Design the port that holds a camera's window in the nose of a plastic pressure hull, for 150 m of sea water. Datum: the hull's nose face, z forward. The hull has a 30 mm bore through an 11.5 mm wall, with a lead-in for the seal that is 1.8 mm deep and opens to 32.1 mm at the nose face. Behind the wall lie a 2.5 mm bracket with a 28.3 mm hole and a ring nut, M28 × 1 and 5 mm high, which pulls the port home. The window is a toughened glass disc, 44 × 4 mm. A bezel with an M52 × 1 thread from z 0.3 to 4.4 presses on it through a 0.5 mm gasket, and its inner shoulder is at z 6. The lens is 19 mm across up to z 0, and its tip ends at z 1.2; it sees 160 degrees and should be close to the glass. Seals available: O-rings 26.5 × 2 and 43.5 × 2. 1,200 a year.

Everything here is round and concentric, so the port is turned from 6061 bar and hard anodised against salt water.

The neck is 29.95 mm in the hull's 30 mm bore. Its groove is 26.9 mm across, which squeezes the 2 mm cord to 1.55 mm, or 22%. An M28 × 1 tail takes the nut behind the bracket. The flange in front bears on the nose face and carries the M52 × 1 thread.

The glass seats at z 1.6, only 0.4 mm ahead of the lens. The bore behind it is 21 mm, 1 mm clear of the lens all round. At 150 m the sea presses the glass with 1,520 mm² × 1.51 MPa = 2.3 kN on the seat, about 2 MPa. The small bore also leaves little glass unsupported. The second O-ring lies round the disc's edge in a 47.1 mm counterbore, again with 1.55 mm for a 2 mm cord.

CAD program (build123d, mm):

```python
"""Camera port."""

from math import radians, sin, tan
from build123d import *

NOSE_BORE = 30
WINDOW_Z = 1.6
PORT_NECK = NOSE_BORE - 0.05
PORT_OUT = [(28, -19, 0.6), (28, -13), (26.6, -13), (26.6, -11), (PORT_NECK, -11, 0.6), (PORT_NECK, -5.7), (26.9, -5.7), (26.9, -3), (PORT_NECK, -3), (PORT_NECK, 0), (52, 0, 0.6), (52, 5.7, 0.6)]
PORT_BORE = [(21, -19, 0.4), (21, WINDOW_Z, 0.8), (44.2, WINDOW_Z), (44.2, 3), (47.1, 3), (47.1, 5.7, 0.3)]
CUT = Mode.SUBTRACT


def outline(points, plane=Plane.XY):
    """A face through corners (u, v), rounded corners (u, v, radius) and arcs (u, v, "via")."""
    spots, stops = [Vector(p[0], p[1]) for p in points], []
    for k, p in enumerate(points):
        before, here, after = spots[k - 1], spots[k], spots[(k + 1) % len(points)]
        if len(p) == 2:
            stops.append([here])
        elif p[2] == "via":
            stops.append([before, here, after])
        else:
            a, b = (before - here).normalized(), (after - here).normalized()
            half = radians(a.get_angle(b)) / 2
            stops.append([here + a * (p[2] / tan(half)), here + (a + b).normalized() * (p[2] / sin(half) - p[2]), here + b * (p[2] / tan(half))])
    edges = []
    for stop, following in zip(stops, stops[1:] + stops[:1]):
        if len(stop) == 3:
            edges.append(Edge.make_three_point_arc(*stop))
        if (following[0] - stop[-1]).length > 1e-6:
            edges.append(Edge.make_line(stop[-1], following[0]))
    face = Face(Wire(edges))
    return plane * (face if face.normal_at().Z > 0 else -face)


def section(points):
    """Half a section about the z axis, from (radius, z)."""
    return outline(points, Plane.XZ)


def chamfered(row, end_r):
    """(radius, z) along a turned outline, with its chamfers; the end faces run toward end_r."""
    spots = [Vector(end_r, row[0][1]), *(Vector(p[0] / 2, p[1]) for p in row), Vector(end_r, row[-1][1])]
    out = []
    for k, p in enumerate(row, 1):
        out += [spots[k] + (spots[k + way] - spots[k]).normalized() * p[2] for way in (-1, 1)] if len(p) == 3 else [spots[k]]
    return [(v.X, v.Y) for v in out]


def turned(outside, bore=None):
    """The half section of a turned piece; a bore that begins above the lower end is blind."""
    low, high = outside[0][1], outside[-1][1]
    inside = chamfered(bore, 99)[::-1] if bore else [(0, high), (0, low)]
    floor = [(0, bore[0][1]), (0, low)] if bore and bore[0][1] > low else []
    return section(chamfered(outside, 0) + inside + floor)


def bores(holes):
    """What drill, reamer, tap and countersink take away."""
    tools = []
    for h in holes:
        r, wide = h["d"] / 2, h.get("ream", h["d"]) / 2
        mouth = [(wide, -0.5)]
        if "tap" in h:
            mouth = [(h["tap"] / 2, -0.5), (h["tap"] / 2, h["tap_depth"]), (r, h["tap_depth"])]
        if "countersink" in h:
            mouth = [(h["countersink"] / 2, -0.5), (h["countersink"] / 2, 0), (wide, h["countersink"] / 2 - wide)]
        tools.append(Plane(h["at"], z_dir=h["along"]) * Solid.revolve(section([(0, -0.5), *mouth, (wide, h["depth"]), (0, h["depth"] + 0.6 * r)]), 360, Axis.Z))
    return tools


outside = PORT_OUT
bore = PORT_BORE
holes = ()

with BuildPart() as piece:
    revolve(turned(outside, bore), Axis.Z)
    if holes:
        add(bores(holes), mode=CUT)

result = piece.part
```
